Technicians must reach the circuit board on a robot finger's second link, so the cover over its back, 2,500 a year, has to come off by hand and go on again. With the lower hinge along y at z = 0, the upper at z = 25 and x toward the back, the board's parts reach x = 8, and two screw heads, 2.5 mm across and bevelled, stand from y = ±7.2 to ±8.1 at x = 0, z = 16.75. A soft pad takes over below x = 2.9 at a width of 19 mm, the cover before slips a 0.75 mm tongue under the lower end as that hinge turns from -20° to 105°, the next cover laps over the upper end and turns from -20° to 90°, and a 4 mm wide flat cable passes under the upper end.

The two screw heads are the only hold available, so I turn them into catches. A tab 3.8 mm wide on each flank has a 2.5 mm eye that snaps over a head with 0.5 mm of overlap. A ramp at its tip lifts it on, and the heads' bevel lets it pull off. PA6 stands that bending many times, and 2,500 a year suit an injection mould with a slide for each eye.

The wall is 1 mm. Its inside is arched and reaches x = 8.8 in the middle, so most of the parts along the board's middle stay 0.8 mm clear, but at the edges of the 9 mm wide board only 0.2 mm is left. At the upper end the cover steps in by 1.2 mm at the sides and 1.65 on top to pass under the next one. A visor 9 mm wide and 0.75 thick runs on round the hinge to z = 27.7 and fills the gap on the back while the finger is straight. When the finger bends, the next cover's edge turns up to 90° away from the visor, and what opens there is closed by the drum that guards the joint's gears, not by this cover.

The lower end is raked at 48° toward the back. The inside is eased over the cable.

The model, in FreeCAD:

```python
"""Middle cover."""

import math
import FreeCAD as App
import Part
from FreeCAD import Vector

MIDDLE = 25
CHEEK_OUT = 7.2
MOTOR_FACE = 6.45
MOTOR_SCREW_AT = 1.8
FRAME_BACK = 6.6
FRAME_BEVEL = 12.1
HALF_WIDTH, SKIN_BACK, SKIN_PALM, SEAM, FLANK_FOOT = 9.5, 9.8, -8, 3, -2.5
BACK_FULLNESS, PALM_FULLNESS, COVER_WALL = 2.4, 2.8, 1
LOBE_R, JOINT_GAP, RAKE = 4.8, 0.5, 48  # the lobe round a hinge, and the slant of the gap from it to the back
NOSE_BAND, NOSE_END, NOSE_SIDE, NOSE_TOP, NOSE_RAKE = 7.8, 5, 1.2, 1.65, 0.85  # the bevelled end that slips under the next cover
VISOR_W, VISOR_T, VISOR_END = 9, 0.75, 2.7  # it runs on round the hinge as a visor, which fills the gap on the back
FLEX_WAY, FLEX_WAY_W = [(6, -3.4), (8.3, -3.4), (8.3, -2.15), (7.1, 0.45), (6, 0.45)], 4  # its inside is eased where the flex goes over the board's end
ROOT_SWELL = 0.45
CLIP_W, CLIP_IN, SCREW_HEAD_D, SCREW_HEAD_H = 3.8, 7.6, 2.5, 0.9
DRAFT = math.tan(math.radians(1))
RAKE_SLOPE = math.tan(math.radians(RAKE))


def outline(*corners):
    """A face through corners (u, v) or (u, v, radius)."""
    points, runs = [Vector(c[0], c[1], 0) for c in corners], []
    for k, (corner, p) in enumerate(zip(corners, points)):
        if len(corner) == 2:
            runs.append([p])
            continue
        a, b = (points[k - 1] - p).normalize(), (points[(k + 1) % len(points)] - p).normalize()
        half = math.acos(a.dot(b)) / 2
        back = corner[2] / math.tan(half)
        runs.append([p + a * back, p + (a + b).normalize() * (corner[2] / math.sin(half) - corner[2]), p + b * back])
    edges = []
    for run, following in zip(runs, runs[1:] + runs[:1]):
        if len(run) == 3:
            edges.append(Part.Arc(*run).toShape())
        if (following[0] - run[-1]).Length > 1e-6:
            edges.append(Part.LineSegment(run[-1], following[0]).toShape())
    return Part.Face(Part.Wire(edges))


def side_view(*corners):
    """An outline with corners (x, z), upright in the XZ plane."""
    return outline(*corners).rotated(Vector(0, 0, 0), Vector(1, 0, 0), 90)


def arch(half, foot, crown, fullness, count=10):
    """Evenly spaced points (x, y) of half a superellipse, which leans in from its feet for draft."""
    turns = [k * math.pi / 400 for k in range(401)]
    rise = [abs(math.sin(t)) ** (2 / fullness) if 0 < k < 400 else 0 for k, t in enumerate(turns)]
    fine = [Vector(foot + (crown - foot) * r, -(half - DRAFT * abs(crown - foot) * r) * math.copysign(abs(math.cos(t)) ** (2 / fullness), math.cos(t)), 0) for t, r in zip(turns, rise)]
    run = [0]
    for a, b in zip(fine, fine[1:]):
        run.append(run[-1] + (b - a).Length)
    points = [fine[0]]
    for k in range(1, count):
        s = run[-1] * k / count
        i = max(j for j, r in enumerate(run) if r <= s)
        points.append(fine[i] + (fine[i + 1] - fine[i]) * ((s - run[i]) / (run[i + 1] - run[i])))
    return points + [fine[-1]]


def arch_edge(points, z, slope=0):
    """The spline through an arch at height z, raked by slope from its feet."""
    step, way = (points[1] - points[0]).Length, math.copysign(1, points[1].x - points[0].x)
    start, end = [Vector(way * side, DRAFT, way * side * slope) * step for side in (1, -1)]
    through = [Vector(p.x, p.y, z + slope * (p.x - points[0].x)) for p in points]
    last = len(through) - 1
    # a cubic with evenly spaced knots and given end tangents; its inner poles are found by relaxation
    poles = [through[0], through[0] + start * (1 / 3), *through[1:-1], through[-1] - end * (1 / 3), through[-1]]
    for _ in range(40):
        for k in range(1, last):
            before = 1 / 4 if k == 1 else 1 / 6
            after = 1 / 4 if k == last - 1 else 1 / 6
            poles[k + 1] = (through[k] - poles[k] * before - poles[k + 2] * after) * (1 / (1 - before - after))
    curve = Part.BSplineCurve()
    curve.buildFromPolesMultsKnots(poles, [4] + [1] * (last - 1) + [4], [float(k) for k in range(last + 1)], False, 3)
    return curve.toShape()


def finger_section(z, half, back, slope=0, palm=SKIN_PALM, room=False):
    """A finger's outline: arched back, flat flanks, rounded palm side. A room inside a cover opens toward the palm instead."""
    foot = FLANK_FOOT - 6 * room
    waist = half + (1 if room else -1) * 0.6 * DRAFT * (SEAM - foot)
    flanks = [Part.LineSegment(Vector(SEAM, side * half, z), Vector(foot, side * waist, z)).toShape() for side in (1, -1)]
    if room:
        under = Part.LineSegment(Vector(foot, -waist, z), Vector(foot, waist, z)).toShape()
    else:
        under = arch_edge(arch(waist, foot, palm, PALM_FULLNESS), z)
    return Part.Wire([arch_edge(arch(half, SEAM, back, BACK_FULLNESS), z, slope), flanks[0], under, flanks[1]])


def link_body(wall=0.0):
    """The skin of the middle link, or with a wall the room under its cover."""
    past = 7 + bool(wall)
    flare = -0.44 if wall else 0
    rows = [
        (-past - 2, 0, flare, flare),
        (-4.2, RAKE_SLOPE, flare, flare),
        (-0.5, RAKE_SLOPE, 0, 0 if wall else -ROOT_SWELL),
        (MIDDLE - NOSE_BAND, NOSE_RAKE, 0, 0),
        (MIDDLE - NOSE_END, RAKE_SLOPE, NOSE_SIDE, NOSE_TOP),
        (MIDDLE + past, 0, NOSE_SIDE, NOSE_TOP),
    ]
    ease = 0.8 if wall else 1
    sections = [finger_section(z, HALF_WIDTH - wall - ease * side, SKIN_BACK - wall - ease * top, slope, palm=SKIN_PALM + side, room=bool(wall)) for z, slope, side, top in rows]
    return Part.makeLoft(sections, True, True)


def lobe_line(r):
    """Corners (x, z) of the gap at a hinge, from the back down the rake and round under the pivot."""
    x = r * math.tan(math.radians(RAKE / 2))
    return [(12, -r + (12 - x) * RAKE_SLOPE), (x, -r, r)]


def nose_line(length):
    """Corners (x, z) of a link's end that faces a lobe."""
    r = LOBE_R + JOINT_GAP
    return [(c[0], length + c[1], *c[2:]) for c in lobe_line(r) + [(-9, -r)]]


def link_profile():
    """The side view to which the link's skin is trimmed."""
    return side_view(*nose_line(MIDDLE), (-9, 11.7), (-LOBE_R, 8.6, 2), (-LOBE_R, -LOBE_R, LOBE_R), *lobe_line(LOBE_R)[::-1])


def visor():
    """The crown of a cover's nose, swept on round the outer hinge."""
    crown = Part.Face(finger_section(0, HALF_WIDTH - NOSE_SIDE, SKIN_BACK - NOSE_TOP + 0.1))
    band = outline((0, -VISOR_W / 2), (SKIN_BACK, -VISOR_W / 2), (SKIN_BACK, VISOR_W / 2), (0, VISOR_W / 2))
    strip = crown.cut(crown.translated(Vector(-VISOR_T, 0, 0))).common(band)
    swept = strip.Faces[0].revolve(Vector(0, 0, 0), Vector(0, -1, 0), 30)
    side = VISOR_W / 2 - 0.1
    end = outline((side, -1), (side, VISOR_END, 1), (-side, VISOR_END, 1), (-side, -1))
    end = end.rotated(Vector(0, 0, 0), Vector(1, 1, 1), 120)  # from XY to YZ
    return swept.common(end.extrude(Vector(SKIN_BACK, 0, 0))).translated(Vector(0, 0, MIDDLE))


ramp = [(-2.4, CHEEK_OUT + SCREW_HEAD_H), (-1.55, CLIP_IN + 0.04)]  # lifts the clip over the screw's head
clip = outline(*ramp, (FRAME_BEVEL - CLIP_IN + 0.05, CLIP_IN - 0.04), (FRAME_BACK, FRAME_BEVEL - FRAME_BACK + 0.05), (FRAME_BACK, 5.2), (8.7, 5.1), (7.3, 7.2), (4.5, 8.9), (SEAM + 0.02, 8.8), (SEAM + 0.02, 8.47), (-2.4, 8.4))

cover = link_body().common(link_profile().translated(Vector(0, -12, 0)).extrude(Vector(0, 24, 0)))
cover = cover.cut(link_body(COVER_WALL))
cover = cover.common(Part.makeBox(20, 40, 60, Vector(SEAM + 0.02, -20, -20)))
flex_way = side_view(*FLEX_WAY).extrude(Vector(0, FLEX_WAY_W, 0))
cover = cover.cut(flex_way.translated(Vector(0, 0, MIDDLE)))
cover = cover.fuse(visor()).removeSplitter()

# clips that snap over the motor screws' bevelled heads, and pull off them again
z = MIDDLE - (MOTOR_FACE + MOTOR_SCREW_AT)
tab = clip.translated(Vector(0, 0, z - CLIP_W)).extrude(Vector(0, 0, 2 * CLIP_W))
tab = tab.common(side_view((-2.3, z - CLIP_W / 2 + 0.2, 1.2), (10, z - CLIP_W / 2), (10, z + CLIP_W / 2), (-2.3, z + CLIP_W / 2 - 0.2, 1.2)).extrude(Vector(0, 12, 0)))
cover = cover.fuse([tab, tab.mirror(Vector(0, 0, 0), Vector(0, 1, 0))]).removeSplitter()
cover = cover.cut(Part.makeCylinder(SCREW_HEAD_D / 2, 24, Vector(0, -12, z), Vector(0, 1, 0)))

result = cover
Part.show(result)
```
